Between the belly of a drone and the rim of its litter hangs a flexible tie on each side at the rear. It joins two steel pins, both 10 in diameter, parallel to each other and square to the line between them, 864 apart.

Each pin sits between cheeks 50.6 apart, and a bridge crosses behind the pin 24 from its axis. The pins are pressed in after the tie is in place, or the tie is closed round them.

At three times the litter's loaded weight it pulls 1.1 kN. It swings, flutters in rotor wash, gets wet, and goes slack each time the litter is set down, so it must not kink or rattle against the litter. Sixty a year.

Something that goes slack at every landing and tight at every take-off should have no joints to wear, so I use webbing with a loop at each end.

The width follows from the cheeks: 50 in a gap of 50.6 keeps the pull spread along the pin and stops the strap wandering to one side. At 2 mm thick it sees 1,100 / 100 = 11 MPa. The loop round a 10 mm pin reaches about 7 mm from its axis, well clear of the bridge at 24.

The webbing is cut hot and laid round both pins. Each tail joins the strap 17 mm from its pin and is sewn flat over 95 mm. Both tails together double only about a quarter of the length, so the middle stays supple.

Because the pins are parallel and square to the pull, the strap is straight, with no twist or taper, and both edges carry alike.

The model, in build123d:

```python
"""Rear sling."""

import math
from build123d import *

ARM_Z = 1358  # arm axes above the floor; ANCHOR_Z is measured from them, but the strap is drawn from its lower pin
SHEET = 3
ANCHOR_Y = (-105, 470)
ANCHOR_X = 285
ANCHOR_Z = -140
SLING_T = 2
SLING_W = 50
SLING_LOOP_R = 6.1
SLING_Y = (-105, 640)
SLING_THROAT, SLING_LAP = 17, 95  # from a pin to where the tail meets its strap, and the length that is sewn
BUCKLE_X = 434
BUCKLE_Z = 250
BUCKLE_L = 66
LINK_L = 64
SLING_SPANS = [Vector(ANCHOR_X - BUCKLE_X, top - low, ARM_Z + ANCHOR_Z - BUCKLE_Z) for top, low in zip(ANCHOR_Y, SLING_Y)]  # front and rear


def sin(degrees):
    return math.sin(math.radians(degrees))


def cos(degrees):
    return math.cos(math.radians(degrees))


def track(path, offset=0):
    """The line at an offset to the left of a path: start, heading, then lengths and (radius, degrees to the left)."""
    at, way, edges = Vector(path[0]), Vector(cos(path[1]), sin(path[1])), []
    for step in path[2]:
        left = Vector(-way.Y, way.X)
        if isinstance(step, tuple):
            centre = at + left * math.copysign(*step)
            edges.append(Edge.make_three_point_arc(*(centre + (at + left * offset - centre).rotate(Axis.Z, step[1] * f) for f in (0, 0.5, 1))))
            at, way = centre + (at - centre).rotate(Axis.Z, step[1]), way.rotate(Axis.Z, step[1])
        else:
            edges.append(Edge.make_line(at + left * offset, at + left * offset + way * step))
            at += way * step
    return edges


def strip(path, t):
    """The section of sheet or webbing whose middle follows a path."""
    a, b = track(path, t / 2), track(path, -t / 2)
    return Face(Wire([*a, *b, Edge.make_line(a[0] @ 0, b[0] @ 0), Edge.make_line(a[-1] @ 1, b[-1] @ 1)]))


def wrapped(stops):
    """A path drawn taut round circles (x, y, radius; negative turns right), from a point to a point."""
    legs = []
    for (x0, y0, r0), (x1, y1, r1) in zip(stops, stops[1:]):
        span = math.hypot(x1 - x0, y1 - y0)
        legs.append((math.degrees(math.atan2(y1 - y0, x1 - x0) - math.asin((r1 - r0) / span)), math.sqrt(span ** 2 - (r1 - r0) ** 2)))
    steps = [legs[0][1]]
    for (before, _), (way, length), (_, _, r) in zip(legs, legs[1:], stops[1:]):
        steps += [(abs(r), (way - before) % 360 if r > 0 else -((before - way) % 360)), length]
    return stops[0][:2], legs[0][0], steps


def sewn_tail(first, second, t, throat, length, r=6):
    """Two stops of a wrapped path: a loop's tail, which lies for a length on the leg from the first circle to the second."""
    span, sense = Vector(second[:2]) - Vector(first[:2]), math.copysign(1, first[2])
    way = span.normalized().rotate(Axis.Z, -math.degrees(math.asin((second[2] - first[2]) / span.length)))
    inward = Vector(-way.Y, way.X) * sense
    start = Vector(first[:2]) - inward * (abs(first[2]) - t - 0.1) + way * throat
    tip, bend = start + way * length, start + inward * r
    return [(tip.X, tip.Y, 0), (bend.X, bend.Y, -sense * r)]


def fold(plane, path, low, high, t=SHEET):
    """A folded strip, from low to high along the plane's normal."""
    extrude(plane.offset(low) * strip(path, t), high - low, dir=plane.z_dir)


ALONG_Y = Plane((0, 0, 0), x_dir=(1, 0, 0), z_dir=(0, -1, 0))  # x and z, with -y as its normal


def fold_along_y(path, y0, y1, t=SHEET):
    fold(ALONG_Y, path, -max(y0, y1), -min(y0, y1), t)


k = 1

span = SLING_SPANS[k].length - BUCKLE_L - LINK_L
low, top = (0, 0, SLING_LOOP_R), (0, span, SLING_LOOP_R)
tail = sewn_tail(low, top, SLING_T, SLING_THROAT, SLING_LAP)
with BuildPart() as strap:
    fold_along_y(wrapped([*tail, low, top, *((x, span - z, r) for x, z, r in tail[::-1])]), -SLING_W / 2, SLING_W / 2, SLING_T)

result = strap.part
```
